- Closes the front of a magazine rack in a farmhouse-style end table, and is the face people see first.
- Datum: heights from the floor, widths from the table's centre line.
- It lies against the front ends of two 25 mm side walls. These ends lie in one plane that leans outwards 14°.
- The walls' outer faces are 169 mm either side of centre at 240 mm height and lean out 15°. Their lower edges start at 240 mm; their top edges meet this part at 446 mm.
- A 15 mm floor butts against its inner face, from 251 to 266 mm height.
- Magazines 215 mm high and 280 mm wide stand on that floor, lean on this part and are lifted out over it.
- The table top is at 510 mm; stay below it.
- Load: 250 N of contents leaning at 14°, about 62 N outwards.
- No screw heads may show.
- Quantity: 300 a year.

The panel covers the walls' ends, so its own ends follow their 15 degree lean and finish flush with their outer faces. It is 25 mm edge-glued pine with the grain running across the table.

The upper edge is routed into scallops between about 224 and 273 mm up the board. The outer hollows show the magazines' corners and give the hand room; the highest crest stays below the table top. The hollows have radii of 50 and 70 mm, so a common cutter follows them. This edge is rounded 8 mm from both faces because hands pass over it. The other outer edges are eased by 3 mm.

Two screws go into each wall. Their heads sit 10 mm deep in 9.5 mm counterbores that wooden buttons close, with 13 mm of wood left under each head. Shared by four screws, 62 N is about 16 N each, which suits even end grain.

The model, in FreeCAD:

```python
"""Front panel, lying on its inner face.

x runs from the table's centre line, y up the leaning board from its lower inner edge,
which stands 240 mm above the floor, and z out of the rack.
"""

from math import cos, radians, tan
import FreeCAD as App
import Part
from FreeCAD import Vector

BOARD, EASE, CREST_ROUND = 25, 3, 8  # each wide pine board is edge-glued from strips
KEEL_X, KEEL_Z, RIM_Z = 169, 240, 485
SIDE_LEAN = 15
FRONT_LEAN = 14
SCALLOPS = [(0, 242, 50), (69, 279, 28), (139, 216, 70), (195, 232, 40), (222, 227, 12), (238, 190, 0)]  # x, up, radius
BLANK = 800  # longer than any board
LEG = 50
SCREW_D = 4
CLEAR_D = 4.5
SEAT_D = 7.5
SINK = 10
STEM_D = 9.5
FRONT_SCREW_Z = (285, 413)
HEAD_RISE = SCREW_D - SEAT_D / 2


def wall(keel, lean, z, depth=0):
    """How far out a leaning face stands at height z, or a plane so deep behind it."""
    return keel + (z - KEEL_Z) * tan(radians(lean)) - depth / cos(radians(lean))


def up_front(z):
    """The distance up the leaning front panel to height z."""
    return (z - KEEL_Z) / cos(radians(FRONT_LEAN))


FRONT_JOINTS = [(side * wall(KEEL_X, SIDE_LEAN, z, BOARD / 2), up_front(z))
                for side in (1, -1) for z in FRONT_SCREW_Z]


def slab(outline):
    """A board of full thickness with the given corners."""
    corners = [Vector(x, y, 0) for x, y in outline]
    wire = Part.makePolygon(corners + corners[:1])
    return Part.Face(wire).extrude(Vector(0, 0, BOARD))


def screw_seats(board, heads, height):
    """A counterbore down to each screw's head, a countersink and a clearance hole."""
    down = Vector(0, 0, -1)
    tools = []
    for x, y in heads:
        head = Vector(x, y, height - HEAD_RISE)
        tools += [
            Part.makeCylinder(STEM_D / 2, LEG, head),
            Part.makeCone(SEAT_D / 2, 0, SEAT_D / 2, head, down),
            Part.makeCylinder(CLEAR_D / 2, LEG, head, down),
        ]
    return board.cut(tools)


def front_edge():
    """The front panel's ends lean with the sides; its lower edge joins them."""
    x, up = wall(KEEL_X, SIDE_LEAN, RIM_Z), up_front(RIM_Z)
    return [(-x, up), (-KEEL_X, 0), (KEEL_X, 0), (x, up)]


crest = [(-x, y, r) for x, y, r in SCALLOPS[:0:-1]] + SCALLOPS
tapered = slab(front_edge() + [(0, BLANK)])
tapered = tapered.makeFillet(EASE, [e for e in tapered.Edges if e.BoundBox.ZMin > BOARD / 2])

front = slab([p[:2] for p in crest] + [(crest[-1][0], 0), (crest[0][0], 0)])
for x, y, r in crest[1:-1]:
    corner = Vector(x, y, BOARD / 2)
    edge = min(front.Edges, key=lambda e: e.CenterOfMass.distanceToPoint(corner))
    front = front.makeFillet(r, [edge])
crest_edges = [e for e in front.Edges
               if e.BoundBox.ZLength < BOARD / 2 and e.BoundBox.YMin > BOARD]
front = front.makeFillet(CREST_ROUND, crest_edges).common(tapered)
front = screw_seats(front, FRONT_JOINTS, BOARD - SINK)

result = front.removeSplitter()
Part.show(result)
```
